A drone's 12.1 kg battery slides down between two upright guides and comes to rest on them, one on each side rail; in a hard climb its weight grows 2.2 times. The rail's flat inner face is 53.98 mm high and slopes 11.5° along its length, in opposite senses as seen from the two guides, with two M4 threads on its mid-line, 16 mm either side of the datum. The pack's side stands 15.25 mm off that face and has an upright groove, 14.8 mm wide and 6 deep, centred on the datum, and at its foot a pocket 54 mm wide and 15 deep whose ceiling lies 160 mm below the datum. We need 60,000 a year, preferably all alike.

Each guide bears 12.1 x 9.81 x 2.2 / 2 = 131 N. Glass-filled nylon, moulded, is stiff enough and lets the pack slide.

A tongue 14 mm wide runs in the groove with 0.4 mm a side. The pack lands on a ledge 4 mm thick that reaches 13.5 mm under it. The body is 14.75 mm thick, which leaves 0.5 mm to the pack.

To make one piece fit both slopes, everything toward the rail is symmetrical. A chevron hooks 10 mm over the rail's top, and one or the other of its flanks lies on it, so the weight rests on the rail and doesn't hang on the screws. They do keep the guide from tipping, since the pack bears on the ledge about 28 mm inboard of the chevron's seat: 131 x 28 = 3670 N mm. The guide's back leans on the rail some 24 mm below the screws, so each is pulled with 3670 / 24 / 2 = 76 N, which is little for an M4. The screw holes are upright slots, 11 mm long, since the threads sit 3.2 mm high or low depending on the side. The screw heads sink onto a 4 mm floor, clear of the pack.

The thick body and the tongue are cored from the rail's side, with cross ribs between the pockets.

The part in CadQuery (millimetres):

```python
"""Battery guide. y is upright and z points from the rail toward the battery, which slides on the tongue down to the ledge. One flank of the chevron lies on the rail."""

import math
import cadquery as cq

BOTH = (1, -1)
DRAFT = 1
CLEAR = {3: 3.4, 4: 4.5, 5: 5.5, 6: 6.6}  # ISO 273, medium
FRAME_Z, FRAME_SLOPE = 577, 11.5
RAIL_W = 31.75
RAIL_H = 53.975
RAIL_OUT = 190
RAIL_IN = RAIL_OUT - RAIL_W
BATTERY_X = -195
BATTERY = (138, 286, 305)
GUIDE_Z = (452, 685)
GUIDE_SCREW = 16


def cos(angle):
    return math.cos(math.radians(angle))


def tan(angle):
    return math.tan(math.radians(angle))


def oblong(x0, x1, y0, y1, z0, z1, r=0, draft=0):
    """A block with round corners from z0 to z1; with draft it narrows on the way."""
    sketch = cq.Sketch().rect(abs(x1 - x0), abs(y1 - y0))
    if r:
        sketch = sketch.vertices().fillet(r)
    return (
        cq.Workplane("XY", origin=((x0 + x1) / 2, (y0 + y1) / 2, z0))
        .placeSketch(sketch)
        .extrude(z1 - z0, taper=draft)
    )


def pocket(x0, x1, y0, y1, z1):
    """Cored from the rail side up to z1, where its floor is rounded."""
    return oblong(x0, x1, y0, y1, 0, z1, 1.8, DRAFT).faces(">Z").edges().fillet(1.2)


GUIDE_T = RAIL_IN - BATTERY[1] / 2 - 0.5

y0, y1 = (z - (FRAME_Z - BATTERY_X * tan(FRAME_SLOPE)) for z in GUIDE_Z)
ribs = [y0 + k * (-11 - y0) / 6 for k in range(7)] + [8.5, (y1 + 6) / 2, y1 - 2.5]
cells = [(a + 2.2, b) for a, b in zip(ribs, ribs[1:])]

part = (
    oblong(-26, 26, y0, y1, 0, GUIDE_T, 4, DRAFT)
    .union(oblong(-7, 7, y0 + 1, y1 - 1, GUIDE_T, GUIDE_T + 6, 2, 2))
    .union(oblong(-24, 24, y0 + 0.5, y0 + 4.5, GUIDE_T, GUIDE_T + 14, draft=0.5))
)

for a, b in cells:
    part = part.cut(pocket(-4.7, 4.7, max(a, y0 + 3.5), min(b, y1 - 3.5), GUIDE_T + 3.5))
    if a * b > 0:
        for s in BOTH:
            part = part.cut(pocket(s * 7, s * 23.3, a, b, GUIDE_T - 2.5))

for s in BOTH:
    x = s * GUIDE_SCREW * cos(FRAME_SLOPE)
    part = part.cut(oblong(s * 7.5, s * 23, -8.5, 8.5, GUIDE_T, 4, 2, 1.5))
    part = part.cut(oblong(x - CLEAR[4] / 2, x + CLEAR[4] / 2, -5.5, 5.5, 0, 4, 2.2))

low, rise = RAIL_H / 2 / cos(FRAME_SLOPE) - 0.14, 24 * tan(FRAME_SLOPE)
for s in BOTH:
    chevron = (
        cq.Workplane("XY", origin=(0, 0, GUIDE_T - 2))
        .polyline([(s * 6, low + rise / 4), (s * 24, low + rise), (s * 24, low + rise + 3), (s * 6, low + rise / 4 + 3)])
        .close()
        .extrude(-10 - (GUIDE_T - 2), taper=0.55)
    )
    part = part.union(chevron)

result = part
```
